Design the handle by which one person pushes a 450 kg welding cart round a workshop.

It is welded to the cart's two long side tubes. Their flat tops are 365 mm above the floor, 180 mm wide, and 710 apart between centres. The handle stands 28 mm in front of their rear ends. A power source stands in front of it, its rear face 50 mm from the handle's middle plane.

Hands should find it between 900 and 1,050 mm above the floor, with room for both. Starting the cart takes up to 250 N; allow 800 N, shared by both hands, for someone who jerks it over a cable. It gets knocked, and is held with gloves. Yearly need: 80.

A single bent hoop gives room for both hands with only two welds. I choose 32 mm S235 tube, which a gloved hand closes round.

The grip's middle is 980 mm above the floor, so the legs rise 615 mm from the side tubes. They stand 660 mm apart, well within the flat tops.

The rough pull sets the wall. 800 N at 615 mm gives 246 N m at each foot. With a 2 mm wall that is 185 MPa; with 1.5 mm it would be 235, right at yield. The normal 250 N gives 58, or up to 116 if it all comes at one end. A jerk at one end could bend that leg from about 500 N.

Both corners are bent to a 100 mm radius, about three tube diameters, which bends without flattening much and leaves no corner to catch a sleeve. It stays in one plane, clear of the power source, and is coated after welding.

The model, in CadQuery:

```python
"""Push bar. The model's z = 0 is the side tubes' flat tops; DECK_Z and PUSH_Z are heights above the floor."""

import cadquery as cq

DECK_Z = 365
PUSH_BAR_D = 32
PUSH_BAR_WALL = 2
PUSH_Y = 330
PUSH_Z = 980
PUSH_R = 100

path = (
    cq.Workplane("YZ")
    .moveTo(-PUSH_Y, 0)
    .lineTo(-PUSH_Y, PUSH_Z - DECK_Z - PUSH_R)
    .tangentArcPoint((PUSH_R, PUSH_R))
    .lineTo(PUSH_Y - PUSH_R, PUSH_Z - DECK_Z)
    .tangentArcPoint((PUSH_R, -PUSH_R))
    .lineTo(PUSH_Y, 0)
)

result = (
    cq.Workplane("XY", origin=(0, -PUSH_Y, 0))
    .circle(PUSH_BAR_D / 2)
    .circle(PUSH_BAR_D / 2 - PUSH_BAR_WALL)
    .sweep(path)
)
```
